- Carries one end of a removable stiffening rib under the deck of a tracked load carrier.
- Datum: the middle of a cross rail's underside, x towards the rib. The rail is a box tube lying flat, 80 mm wide with 2 mm walls, so its webs are at x = ±40.
- The rib is 50 mm wide with a flat underside, level with the rail's underside. It starts at x = 43 and must lift straight up and off.
- Load from the rib: 2.0 kN downward.
- A cable clip with an M4 × 8 screw hangs below the rail near the datum. The clip is 2.4 mm thick under the screw's head.
- Outdoors, in wet and mud.
- 400 needed a year.

The rib has to rest on something fixed to a rail with only 2 mm walls. If the support hung on the near edge alone, its tilting moment would bend that thin underside. So I run a flat bar across the whole rail, from x = −40 to 65, and weld it where both webs can take the couple.

It stands out 25 mm, which gives the rib 22 mm of seat. At 60 mm wide it leaves 5 mm on each side of the rib. The load acts about 14 mm from the rail's face: 2,000 × 14 / (60 × 8² / 6) = 44 MPa, low for S355. The 8 mm thickness also gives the clip's M4 screw 5.6 mm of thread, at x = 12.

Sawn flat bar with one tapped hole needs no cutting program and no bend.

The model, in OpenSCAD:

```openscad
// Rib cleat. The origin lies 4 mm below the middle of the cross rail's underside, at half the bar's thickness, and x points to the rib.

$fn = 96;

rail_h = 80;
cleat = [105, 60, 8];  // welded under the whole width of a cross rail, so that both its webs carry
cleat_clip_x = 12;
eps = 0.01;

difference() {
    translate([-rail_h / 2, -cleat.y / 2, -cleat.z / 2])
        cube(cleat);
    translate([cleat_clip_x, 0, 0])
        cylinder(h = cleat.z + 2 * eps, d = 4, center = true);  // M4, for a cable clip
}
```
